A laser scanner stands on a round pillar that comes up through the plastic roof of an outdoor robot. The roof must not touch the pillar hard, or it would push the scanner out of line, yet rain must stay out.

Sizes at the joint:
- pillar 110 mm across, smooth metal;
- roof hole 113 mm, in plastic about 2.8 mm thick;
- below the roof the pillar runs on for 7 mm at full size;
- the hole may lie up to 1 mm off centre;
- the roof is lowered over the scanner, 109 mm across, and lifted again for service.

Weather: IP55, -10 to +40 °C. Yearly need: 60.

The seal has to follow a hole that wanders by 1 mm, and press only lightly. Soft closed-cell EPDM foam does both, and it soaks up no water.

It is a flat ring, laser-cut from 3 mm sheet and glued under the roof, where it is out of sight and within the pillar's 7 mm. The bore is 107.6 mm, so the foam is squeezed by 1.2 mm all round. With the hole 1 mm off centre, 0.2 mm of squeeze is left on the far side. A bore equal to the pillar would open a gap there.

The outside is 125 mm, which gives a glued band 6 mm wide round the hole. When the roof goes on, the scanner passes through with 0.7 mm of interference a side, and the foam gives way without a lead-in.

CAD program (CadQuery, mm):

```python
"""Riser seal."""

import cadquery as cq

ROOF_Z = 478
LIDAR_Z = 490
BRACKET_TOP = 468
RISER = [(0, 0), (110, 0, 0.5), (110, ROOF_Z + 1 - BRACKET_TOP, 1), (94, ROOF_Z + 1 - BRACKET_TOP), (94, LIDAR_Z - BRACKET_TOP, 0.5), (0, LIDAR_Z - BRACKET_TOP)]
RISER_HOLE = 113
WIPER_T = 3
SEAL_SQUEEZE = 1.2

result = (
    cq.Workplane("XY")
    .circle(RISER_HOLE / 2 + 6)
    .circle(RISER[1][0] / 2 - SEAL_SQUEEZE)
    .extrude(WIPER_T)
)
```
